The wheel of a pool cleaner ends in a flat disc inside a 100 mm rim, with the axle's end and its clip standing up to 2.1 mm above the disc; a cover is wanted over them that comes off for service. Taking the disc's face and the wheel's axis as datum, four openings 5.4 x 2.4 mm lie at x ±30.5, y ±30.1, with catching edges 7 mm below the face on their outer y side. The cover must also hold down a coloured ring whose flange is 1.6 mm thick outside 46.8 mm radius and whose raised band starts at 48.8 mm, and show its 20 x 3 mm dash, which lies along +x between 19 and 39 mm radius on a spoke 6 mm wide and 1.6 mm thick that runs in from the flange. Nothing may stand more than 4.5 mm above the disc. Sun, chlorine and 80,000 a year apply.

Only the hub and the ring's edge need covering, so the trim is a sloping rim with one broad arm running in over the axle. It is injection moulded in black ASA for the sun.

The arm is 26 mm wide and hollow, with a 1.5 mm roof. That leaves 2.5 mm inside, 0.4 mm more than the axle's end needs. A slot with 0.1 mm of play lets the coloured dash through. The rim, 96.6 mm across, is undercut by 1.6 mm so that it traps the ring's flange.

Four hooks, 5 mm wide and 1.4 mm thick, go through the disc, and side cores form their barbs. Snapping in bends each by 0.6 mm over 7.1 mm, a strain of 1.5 x 1.4 x 0.6 / 7.1² = 2.5%. ASA takes that for occasional service, not for daily use. The barbs catch squarely, so a pull alone doesn't free the trim: from the wheel's open back, a thin blade presses them inward one after another, while the rim is lifted there.

CAD program (CadQuery, mm):

```python
"""Hub trim. Z is the wheel's axis and points outward; the disc's face lies at z = -4, the trim's outer face at z = 0."""

import math
import cadquery as cq

DRAFT, FINE_DRAFT = 1, 0.6
DISC_Z = -4
RING_R1 = 52.2
RING_FLANGE_R = 46.8
RING_FLANGE_Z = -2.4
TRIM_R, TRIM_RIM_R, ARM_W, ARM_WALL, DASH_R0, DASH_R1, DASH_W = 40, 48.3, 26, 1.5, 19, 39, 3
TRIM_HOOK_AT, TRIM_HOOK_W, TRIM_CATCH_Z = 30.5, 5, -11


def tan(degrees):
    return math.tan(math.radians(degrees))


def up(z):
    return cq.Workplane("XY", origin=(0, 0, z))


def turn(*points):
    """Revolves a profile of (radius, z) about Z."""
    return cq.Workplane("XZ").polyline(points).close().revolve(360, (0, 0, 0), (0, 1, 0))


def pad(x0, x1, y0, y1, z0, z1, draft=FINE_DRAFT):
    """A block that narrows from z0 to z1."""
    less = abs(z1 - z0) * tan(draft)
    return (
        cq.Workplane("XY", origin=((x0 + x1) / 2, (y0 + y1) / 2, z0))
        .rect(x1 - x0, y1 - y0)
        .workplane(offset=z1 - z0)
        .rect(x1 - x0 - 2 * less, y1 - y0 - 2 * less)
        .loft(ruled=True)
    )


def four_of(shape):
    """A feature at all four corners."""
    pair = [shape, shape.mirror("YZ")]
    return pair + [s.rotate((0, 0, 0), (0, 0, 1), 180) for s in pair]


def arm_plan(inset=0.0):
    w, r = ARM_W / 2 - inset, TRIM_RIM_R - inset
    x = math.sqrt(r**2 - w**2)
    return (
        up(DISC_Z)
        .moveTo(0, -w)
        .lineTo(x, -w)
        .threePointArc((r, 0), (x, w))
        .lineTo(0, w)
        .threePointArc((-w, 0), (0, -w))
        .close()
    )


def make_hub_trim():
    trim = turn((TRIM_R, DISC_Z), (TRIM_RIM_R, DISC_Z), (TRIM_RIM_R, 0), (TRIM_RIM_R - 1.2, 0), (TRIM_R, DISC_Z + 1))
    trim = trim.union(arm_plan().extrude(-DISC_Z, taper=DRAFT))
    trim = trim.cut(arm_plan(ARM_WALL + 0.2).extrude(-DISC_Z - ARM_WALL))
    trim = trim.cut(turn((RING_FLANGE_R - 0.5, DISC_Z), (RING_R1, DISC_Z), (RING_R1, RING_FLANGE_Z), (RING_FLANGE_R - 0.5, RING_FLANGE_Z)))
    dash = up(DISC_Z).center((DASH_R0 + DASH_R1) / 2, 0).slot2D(DASH_R1 - DASH_R0 + 0.2, DASH_W + 0.2)
    trim = trim.cut(dash.extrude(1 - DISC_Z))
    # four hooks through the wheel's disc
    y, catch = TRIM_HOOK_AT + 0.7, TRIM_CATCH_Z - 0.1
    barb = [(y, catch), (y + 0.7, catch), (y + 0.7, catch - 0.5), (y - 0.3, catch - 2.6), (y - 1.3, catch - 2.6)]
    hook = (
        cq.Workplane("YZ", origin=(TRIM_HOOK_AT, 0, 0))
        .polyline([(y - 1.4, DISC_Z + 0.5), (y, DISC_Z + 0.5), *barb])
        .close()
        .extrude(TRIM_HOOK_W, both=True)
    )
    taper = pad(TRIM_HOOK_AT - TRIM_HOOK_W / 2, TRIM_HOOK_AT + TRIM_HOOK_W / 2, y - 3, y + 3, DISC_Z + 1, catch - 3)
    for corner in four_of(hook.intersect(taper)):
        trim = trim.union(corner)
    return trim


result = make_hub_trim()
```
